- Holds the battery under a small quadcopter's body; removed to change the battery.
- Datum: floor under the centre, y forward, mm.
- Battery: soft pouch with protection strip, 27 x 20 x 7, long side along x. Its leads rise at the -x end. It warms in use, and foam above presses it down.
- Body underside: flat at z 20. 1.4 tapping screws, 4 long, go up into it at (0, ±14.2); 1.4 locating holes at (-2.9, 14.2) and (2.9, -14.2).
- Four strips, 5.8 wide and 1.05 thick, lie against that underside on the diagonals, starting 16 from the centre. Their inner ends must be held up.
- Canopy skirts come down to z 17.2 outside x ±13.9.
- Keep 8 clear of the floor.
- A 1 m drop presses the 6.5 g battery down with up to 20 N.
- 100,000 a year.

A soft pouch needs walls round it and a floor under it, so this is an open-topped ABS tray, injection moulded with 0.95 mm walls. The bay leaves about 0.5 mm at each end of the 27 mm pack. The underside lies at z 10.6.

Two ears reach fore and aft to the screws, which share the 20 N landing load at 10 N each. Two 1.2 mm pegs locate the tray in the body's holes.

The rim is cut down at its four corners, 1.25 mm below the body. The 1.05 mm strips pass there with 0.2 mm of play and cannot drop. The end walls stop at z 17, just under the canopy's skirts.

Four slots in the floor, 4.7 mm wide with 1.5 mm bars between, let heat out and save mass. All of it draws straight out of a two-plate mould.

The model, in CadQuery:

```python
"""Battery cradle."""

import cadquery as cq

WALL = 0.95
PLAY = 0.2  # between mouldings that latch or trap one another
ROOT_R = 0.3  # where a wall meets a floor or flange
BELLY_Z = 20
BELLY_FLAT = 16
BODY_PLAN = [(9.5, 18), (13.9, 13), (13.9, -13), (10, -19.5)]  # right half, front to rear
CRADLE_SCREWS = [(0, 14.2), (0, -14.2)]
CRADLE_PEGS, CRADLE_PEG_D = [(-2.9, 14.2), (2.9, -14.2)], 1.2
SKIRT_BOTTOM = 17.2
COVER_T, COVER_W = 1.05, 5.8
CRADLE_L, CRADLE_W, CRADLE_BOTTOM, CRADLE_R = 30, 23.2, 10.6, 2.4
CRADLE_STEP = (BODY_PLAN[1][0], SKIRT_BOTTOM - PLAY)  # x and z: its ends pass under the canopy's skirts
EAR_W, EAR_L = 9, 16.6
VENTS, VENT_PITCH, VENT_SIZE = 4, 6.2, (19.5, 4.7)
CELL_Z = CRADLE_BOTTOM + WALL
BOARD_HOLE_D = 1.6


def level(z):
    return cq.Workplane("XY", origin=(0, 0, z))


def rounded_rect(length, width, radius):
    return cq.Sketch().rect(length, width).vertices().fillet(radius)


def cradle_room():
    return (
        level(BELLY_Z)
        .placeSketch(rounded_rect(CRADLE_L - 2 * WALL, CRADLE_W - 2 * WALL, CRADLE_R - WALL))
        .extrude(CELL_Z - BELLY_Z, taper=0.7)
        .faces("<Z")
        .edges()
        .fillet(ROOT_R)
    )


def make_battery_cradle():
    cradle = (
        level(BELLY_Z)
        .placeSketch(rounded_rect(CRADLE_L, CRADLE_W, CRADLE_R))
        .extrude(CRADLE_BOTTOM - BELLY_Z, taper=0.7)
        .faces("<Z")
        .edges()
        .fillet(0.8)
    )
    ears = level(BELLY_Z).placeSketch(rounded_rect(EAR_W, 2 * EAR_L, 1.5)).extrude(-WALL)
    screw_holes = level(BELLY_Z).pushPoints(CRADLE_SCREWS).circle(BOARD_HOLE_D / 2).extrude(-WALL)
    pegs = (
        level(BELLY_Z)
        .pushPoints(CRADLE_PEGS)
        .circle(CRADLE_PEG_D / 2)
        .extrude(1.2)
        .faces(">Z")
        .edges()
        .chamfer(0.25)
    )
    # the rim's low corners hold up the four strips' inner ends
    strips = (
        level(BELLY_Z - COVER_T - PLAY)
        .polarArray(BELLY_FLAT + 2, 45, 360, 4)
        .rect(8, COVER_W + 2 * PLAY)
        .extrude(2)
    )
    steps = (
        level(CRADLE_STEP[1])
        .pushPoints([(CRADLE_STEP[0] + 1, 0), (-CRADLE_STEP[0] - 1, 0)])
        .rect(2, CRADLE_W + 1)
        .extrude(BELLY_Z - CRADLE_STEP[1])
    )
    vents = (
        level(CRADLE_BOTTOM)
        .rarray(VENT_PITCH, 1, VENTS, 1)
        .slot2D(*VENT_SIZE, angle=90)
        .extrude(WALL)
    )
    return (
        cradle.union(ears)
        .cut(cradle_room())
        .cut(screw_holes)
        .union(pegs)
        .cut(strips)
        .cut(steps)
        .cut(vents)
    )


result = make_battery_cradle()
```
